- Carries a lidar above a robot's deck and covers the wiring below it.
- Datum: deck surface, centre of the hood.
- Lidar: 100 mm across, 0.83 kg, underside 205 mm up. Three M4 screws from below on a 70 mm circle; its lead leaves through a 14 mm boss on the axis.
- Deck: M5 screws at x = ±162, y = ±45 mm. The deck ends 73 mm from the centre along y.
- An emergency stop button, for a 22.3 mm hole with a 3.2 mm key, must face outward and upward on the +x side. Its contacts need 33 mm behind the panel.
- Separate flat plates close both y ends.
- A slap on the button: 200 N sideways.
- Rain and sun. 20 a year.

One strip of 2 mm S235 makes feet, sides, slopes and top with six bends, made from the feet inward. Laser cutting and folding need no tool of their own at 20 a year.

The strip is 130 mm wide, so it ends 8 mm inside the deck's edge. The top is 160 mm across, enough for the 100 mm lidar. Below it the hood widens to 296 mm, which leaves room for wiring and gives slopes 136 mm long. The stop button sits in the middle of the +x slope, facing 30° above level, 146 mm up.

A 200 N slap there lifts the near pair of screws with about 200 × 146 / 324 = 90 N. Foot holes are 6.6 mm for M5, which absorbs bending errors. The lead hole is 24 mm. Powder coating protects the steel.

The part in build123d (millimetres):

```python
"""Lidar hood."""

import math
from build123d import *

SKIN, SKIN_R = 2, 3  # sheet and its inside bend radius
LIDAR_LEAD_D = 24
HOOD_W = 296
HOOD_TOP = 160
HOOD_SIDE = 87
HOOD_H = 205
HOOD_L = 130
HOOD_FOOT = 26
LIDAR_PCD = 70
STOP_HOLE = 22.3
STOP_NOTCH = (3.2, 13)
CLEAR = {2: 2.4, 2.5: 2.9, 3: 3.4, 4: 4.5, 5: 5.5, 6: 6.6, 8: 9, 10: 11, 12: 13.5, 16: 17.5}


def polar(radius, angle):
    return radius * math.cos(math.radians(angle)), radius * math.sin(math.radians(angle))


def ring_of(pcd, count, start=0.5):
    """Evenly spaced points of a bolt circle, the first one so many steps off +x."""
    return [polar(pcd / 2, (k + start) * 360 / count) for k in range(count)]


def corners(length, width):
    return [(sx * length / 2, sy * width / 2) for sx in (-1, 1) for sy in (-1, 1)]


def bent_section(points, thickness, radius):
    """A strip bent along a line of points; the metal lies to the right of that line."""
    line = [Vector(p) for p in points]
    ways = [(b - a).normalized() for a, b in zip(line, line[1:])]
    sides = [Vector(w.Y, -w.X) for w in ways]
    other = [p + (a + b) * (thickness / (1 + a.dot(b))) for p, a, b in zip(line, [sides[0], *sides], [*sides, sides[-1]])]
    face = Face(Wire.make_polygon([*other, *line[::-1]]))
    for a, b, near, far in zip(ways, ways[1:], line[1:], other[1:]):
        inner, outer = (near, far) if a.cross(b).Z > 0 else (far, near)
        for spot, r in ((inner, radius), (outer, radius + thickness)):
            face = face.fillet_2d(r, [face.vertices().sort_by_distance(spot)[0]])
    return face


HOOD_SCREWS = corners(HOOD_W + HOOD_FOOT + 2, HOOD_L - 40)
HOOD_LINE = [(-HOOD_W / 2, 0), (-HOOD_W / 2, HOOD_SIDE), (-HOOD_TOP / 2, HOOD_H), (HOOD_TOP / 2, HOOD_H), (HOOD_W / 2, HOOD_SIDE), (HOOD_W / 2, 0)]
LIDAR_SCREWS = ring_of(LIDAR_PCD, 3, 0.25)
HOOD_STOP = Plane(((HOOD_TOP + HOOD_W) / 4, 0, (HOOD_H + HOOD_SIDE) / 2), x_dir=(0, 1, 0), z_dir=(HOOD_H - HOOD_SIDE, 0, (HOOD_W - HOOD_TOP) / 2))


def stop_hole():
    """Its notch keeps the button from turning."""
    with BuildSketch() as hole:
        Circle(STOP_HOLE / 2)
        Rectangle(STOP_NOTCH[1], STOP_NOTCH[0], align=(Align.MIN, Align.CENTER))
    return hole.sketch


line = [(-HOOD_W / 2 - HOOD_FOOT, SKIN), (-HOOD_W / 2, SKIN), *HOOD_LINE[1:-1], (HOOD_W / 2, SKIN), (HOOD_W / 2 + HOOD_FOOT, SKIN)]
with BuildPart() as hood:
    extrude(Plane.XZ * bent_section(line, SKIN, SKIN_R), amount=HOOD_L / 2, both=True)
    for d, places in ((CLEAR[6], HOOD_SCREWS), (CLEAR[4], LIDAR_SCREWS), (LIDAR_LEAD_D, [(0, 0)])):
        with Locations(*places):
            Hole(d / 2)
    extrude(HOOD_STOP * stop_hole(), amount=-SKIN, mode=Mode.SUBTRACT)

result = hood.part
```
